An encoder lead rises out of the flat top of a servo motor's rear cover. A cap over the exit must press the seal down and take any pull on the lead.

Datum: the lead's axis where it crosses the flat; x sideways, y rearward.
- Lead: 8 mm sheath, going straight up.
- Seal: a rubber bush round the lead, 9.3 mm tall when free, with a foot 12.6 mm across. It seals when pressed to 8.2 mm.
- On the bush sits a hexagonal metal ring, 9.6 mm across flats and 3 mm high, crimped on the sheath. It must neither lift nor turn.
- Two 2.9 x 19 tapping screws at (±10.6, 2.4) go into the cover, where the holes are 9.4 mm deep at the shallower one.
- Another housing stands 11.8 mm in front of the axis; the motor ends 7.6 mm behind it. Height up to 19 mm.
- Dust and water jets (IP65). 100,000 a year; no side slides.

Everything the cap holds is stacked along the lead, so its pockets can all open downward and a two-part mould without slides makes it. The material is PBT-GF30, with outer walls of 1.8 mm. The wall round the bush is 1.5 mm, and 1.1 mm where it meets the rear face.

The round pocket for the bush is 8.2 mm deep, which sets the squeeze of 1.1 mm once the cap stands on the flat. Above it a hexagonal pocket, 9.8 mm across flats and 3 mm deep, keeps the crimped ring from turning. The roof over it is 1.8 mm thick with an 8.5 mm hole, too small for the ring, so a pull on the lead ends in the cap and its screws.

The screws' heads sit in wells 2 mm deep in the 13 mm high cap. This leaves 8 mm of screw in the cover, short of the hole's end. A band along the rear wall ties the screw bosses to the bush's pocket, and a rib ties the pocket to the front wall. The band is solid and up to 5 mm thick, so its outside may sink a little.

The wells' floors lie 0.2 mm below the ceiling of the hollow in front of the band. A band that only covered the 6.4 mm screw bosses would leave 0.2 mm of plastic between the front of each well's floor and the hollow, too thin to fill surely. So the band reaches 4.8 mm forward of the screws' axes, which leaves 1.8 mm there.

The model, in FreeCAD:

```python
"""Lead cap, standing on the flat at z = 0, with x sideways from the motor's middle and y rearward from the cap's front edge.

The lead's axis is at (5, 10.8). LEAD_AT, CAP_SCREWS and CAP_AT count y from the motor's mounting face instead.
"""

import FreeCAD as App
import Part
from FreeCAD import Vector
from math import cos, radians, sin, tan

DRAFT = 1
CORE_DRAFT = 3
LEAD_IN = 0.4
BLOCK_W = 46
BLOCK_TOP_W = 39
BLOCK_SHOULDER = 7.5
BLOCK_R = 0.8
BLOCK_WALL = 1.8
SIGNAL_D = 8
CRIMP_L = 3
CRIMP_PLAY = 0.2
SIGNAL_CRIMP_AF = 9.6
CAP_AT, CAP_L, CAP_H, CAP_FROM, CAP_TOP_FROM = 77, 18, 13, -11.5, -9.5
LEAD_AT, CAP_SCREWS, CAP_WELL_D, CAP_WELL, CAP_BOSS_D, CAP_HOLE = (5, 87.8), ((-5.6, 90.2), (15.6, 90.2)), 6, 2, 6.4, 3.2
BUSH_D = 12
BUSH_ROOM = CAP_H - BLOCK_WALL - CRIMP_L


def outline(left, front, right, back, radius, z):
    """A rectangular wire at height z, with rounded corners."""
    arcs = [
        Part.makeCircle(radius, Vector(x, y, z), Vector(0, 0, 1), start, start + 90)
        for x, y, start in (
            (left + radius, front + radius, 180),
            (right - radius, front + radius, 270),
            (right - radius, back - radius, 0),
            (left + radius, back - radius, 90),
        )
    ]
    edges = []
    for arc, following in zip(arcs, arcs[1:] + arcs[:1]):
        start = arc.valueAt(arc.LastParameter)
        end = following.valueAt(following.FirstParameter)
        edges += [arc, Part.LineSegment(start, end).toShape()]
    return Part.Wire(edges)


def rectangle(x, y, width, length, z):
    """A rectangular wire at height z, centred on (x, y)."""
    corners = [(-1, -1), (1, -1), (1, 1), (-1, 1), (-1, -1)]
    return Part.makePolygon([Vector(x + i * width / 2, y + j * length / 2, z) for i, j in corners])


def hexagon(x, y, across_flats, z):
    """A hexagonal wire at height z, centred on (x, y), with a corner towards +x."""
    radius = across_flats / 2 / cos(radians(30))
    points = [Vector(x + radius * cos(radians(60 * i)), y + radius * sin(radians(60 * i)), z) for i in range(6)]
    return Part.makePolygon(points + points[:1])


def slope(height, angle):
    return height * tan(radians(angle))


def hood(left, top_left, length, height, inset=0):
    """A block with sloping shoulders, drafted all round; with inset, the room inside it."""
    right, top_right = BLOCK_W / 2 - inset, BLOCK_TOP_W / 2 - inset
    left, top_left, height = left + inset, top_left + inset, height - inset
    front, back = inset, length - inset
    lean = slope(BLOCK_SHOULDER, DRAFT)
    draft = slope(height, DRAFT)
    body = Part.makeLoft([
        outline(left, front, right, back, BLOCK_R, 0),
        outline(left + draft, front + draft, right - draft, back - draft, BLOCK_R - draft, height),
    ], True, True)
    for foot, top in ((right - lean, top_right), (left + lean, top_left)):
        # The cutter runs past both ends of the shoulder
        low = Vector(foot, 0, BLOCK_SHOULDER)
        high = Vector(top, 0, height)
        past = (high - low) * 0.2
        low, high = low - past, high + past
        shoulder = Part.Face(Part.makePolygon([low, Vector(low.x, 0, high.z), high, low]))
        body = body.cut(shoulder.extrude(Vector(0, length, 0)))
    top_edges = [
        e for e in body.Edges
        if abs(e.CenterOfMass.z - height) < 0.001 and e.BoundBox.XLength > e.BoundBox.YLength
    ]
    return body.makeChamfer(LEAD_IN, top_edges)


CAP_SIZE = (CAP_FROM, CAP_TOP_FROM, CAP_L, CAP_H)
CAP_LEAD = (LEAD_AT[0], LEAD_AT[1] - CAP_AT)
CAP_HOLES = [(x, y - CAP_AT) for x, y in CAP_SCREWS]


def cap_blank():
    """The lead cap's outside, still solid, with a well for each screw's head."""
    blank = hood(*CAP_SIZE)
    for x, y in CAP_HOLES:
        blank = blank.cut(Part.makeCone(CAP_WELL_D / 2, CAP_WELL_D / 2 + slope(CAP_WELL, CORE_DRAFT), CAP_WELL,
                                        Vector(x, y, CAP_H - CAP_WELL)))
    return blank


room = CAP_H - BLOCK_WALL
hollow = hood(*CAP_SIZE, BLOCK_WALL)
hollow = hollow.cut(Part.makeCone(BUSH_D / 2 + 1.5, BUSH_D / 2 + 1.5 + slope(room, DRAFT / 2), room, Vector(*CAP_LEAD, 0)))
# A band along the rear wall ties the screws' bosses to the bush's pocket, and a rib ties that to the front wall.
# The band leaves a full wall in front of the screws' wells, which go deeper than the hollow's ceiling
narrowing = 2 * slope(room, DRAFT)
for y, width, length in (
    (CAP_HOLES[0][1], CAP_HOLES[1][0] - CAP_HOLES[0][0] + CAP_BOSS_D + 3, CAP_WELL_D + 2 * BLOCK_WALL),
    (BLOCK_WALL, BUSH_D / 2, BUSH_D / 2),
):
    hollow = hollow.cut(Part.makeLoft([
        rectangle(LEAD_AT[0], y, width - narrowing, length - narrowing, 0),
        rectangle(LEAD_AT[0], y, width, length, room),
    ], True, True))

cap = cap_blank().cut(hollow)
# Pocket of the bush, and above it that of the crimp ring, whose roof takes the lead's pull
cap = cap.cut(Part.makeCone(BUSH_D / 2 + slope(BUSH_ROOM, DRAFT / 2), BUSH_D / 2, BUSH_ROOM, Vector(*CAP_LEAD, 0)))
cap = cap.cut(Part.makeCylinder(SIGNAL_D / 2 + 0.25, CAP_H, Vector(*CAP_LEAD, 0)))
crimp_af = SIGNAL_CRIMP_AF + CRIMP_PLAY
cap = cap.cut(Part.makeLoft([
    hexagon(*CAP_LEAD, crimp_af, BUSH_ROOM),
    hexagon(*CAP_LEAD, crimp_af - 2 * slope(CRIMP_L, DRAFT), BUSH_ROOM + CRIMP_L),
], True, True))
for x, y in CAP_HOLES:
    cap = cap.cut(Part.makeCone(CAP_HOLE / 2 + slope(CAP_H, DRAFT / 2), CAP_HOLE / 2, CAP_H, Vector(x, y, 0)))

result = cap.removeSplitter()
Part.show(result)
```
